This is the top of a toy robot's head: the face a child sees first and pushes on. Eyes will be printed on its front.

Everything is measured from the seam plane with the lower half of the head. There the lower half is 24.8 mm in outside radius with an upright edge. A tongue rises 1 mm from it, from 22.4 to 23.4 mm in radius, with a weld bead 0.25 mm high on top. A magnet housing on the axis, 4.4 mm in radius, reaches 2.2 mm above the seam.

Keep the crown within 25 mm of the seam. It must take 110 N from a leaning child and drops from 0.85 m, and the joint must keep out a damp cloth. There should be nothing to pick at with teeth or nails. 100,000 a year.

A smooth dome with no openings gives teeth nothing to grip and spreads a push into its rim. The crown is an arc of 21 mm radius that runs without a break into a flatter one, then rounds over to the upright edge at the seam. It stands 19.6 mm high.

Since the seam is the widest line, the part leaves its mould in a straight pull, with a polished cavity for the face. ABS suits both the printing and the ultrasonic weld.

The wall is 1.6 mm, thickened inwards near the seam to make room for the joint. A rebate of 23.5 mm radius and 1 mm depth slips over the tongue with 0.12 mm of play. Outside it about 1.3 mm of skin hides the weld. Above it a ledge 1.1 mm wide meets the bead in a full ring, which seals the head.

The part in CadQuery (millimetres):

```python
"""Head dome. z = 0 is the flat underside of the whole head; the seam with the lower half (the bowl) lies 7.4 mm above it, at HEAD_SEAM_Z."""

import math
import cadquery as cq

WALL = 1.6
RIB = 1.0
PLAY = 0.12  # a side, in the step joint
TONGUE_H = 1.0  # of a step joint
HEAD_H = 27
NECK_R = 19.3
BRIM, BRIM_R = cq.Vector(25.5, 6.8), 3.5
CROWN_R, CROWN_ARC = 21, 35
HEAD_STEP_R = 23.5


def polar(radius, angle):
    return cq.Vector(radius * math.cos(angle), radius * math.sin(angle))


# The crown's arc runs on into a shoulder arc, tangent to it and aimed at BRIM.
CROWN_C = cq.Vector(0, HEAD_H - CROWN_R)
CROWN_END = math.radians(90 - CROWN_ARC)
crown_end = CROWN_C + polar(CROWN_R, CROWN_END)
chord = BRIM - crown_end
SHOULDER_R = -chord.dot(chord) / (2 * chord.dot(polar(1, CROWN_END)))
SHOULDER_C = crown_end - polar(SHOULDER_R, CROWN_END)

# The brim's rounding touches the shoulder arc and the slope up from the neck.
slope = (BRIM - cq.Vector(NECK_R, 0)).normalized()
start = BRIM + cq.Vector(-slope.y, slope.x) * BRIM_R
gap = start - SHOULDER_C
along = gap.dot(slope)
BRIM_C = start + slope * (
    math.sqrt(along**2 - gap.dot(gap) + (SHOULDER_R - BRIM_R) ** 2) - along
)
BRIM_END = math.atan2(BRIM_C.y - SHOULDER_C.y, BRIM_C.x - SHOULDER_C.x)

HEAD_SEAM_Z = BRIM_C.y  # a seam on the brim's widest line


def dome_block(by=0):
    """The solid dome above the seam, its outline moved inward."""
    brim_r, shoulder_r, crown_r = BRIM_R - by, SHOULDER_R - by, CROWN_R - by
    return (
        cq.Workplane("XZ")
        .moveTo(0, HEAD_SEAM_Z)
        .lineTo(BRIM_C.x + brim_r, HEAD_SEAM_Z)
        .threePointArc(
            BRIM_C + polar(brim_r, BRIM_END / 2),
            BRIM_C + polar(brim_r, BRIM_END),
        )
        .threePointArc(
            SHOULDER_C + polar(shoulder_r, (BRIM_END + CROWN_END) / 2),
            SHOULDER_C + polar(shoulder_r, CROWN_END),
        )
        .threePointArc(
            CROWN_C + polar(crown_r, (CROWN_END + math.pi / 2) / 2),
            (0, HEAD_H - by),
        )
        .close()
        .revolve(360, (0, 0), (0, 1))
    )


seam = cq.Workplane("XY", origin=(0, 0, HEAD_SEAM_Z))

# thickened inside the brim for the step joint
room = dome_block(WALL).intersect(
    seam.circle(HEAD_STEP_R - PLAY - RIB).extrude(HEAD_H)
)
rebate = seam.circle(HEAD_STEP_R).extrude(TONGUE_H)  # rebate for the bowl's tongue

result = dome_block().cut(room).cut(rebate)
```
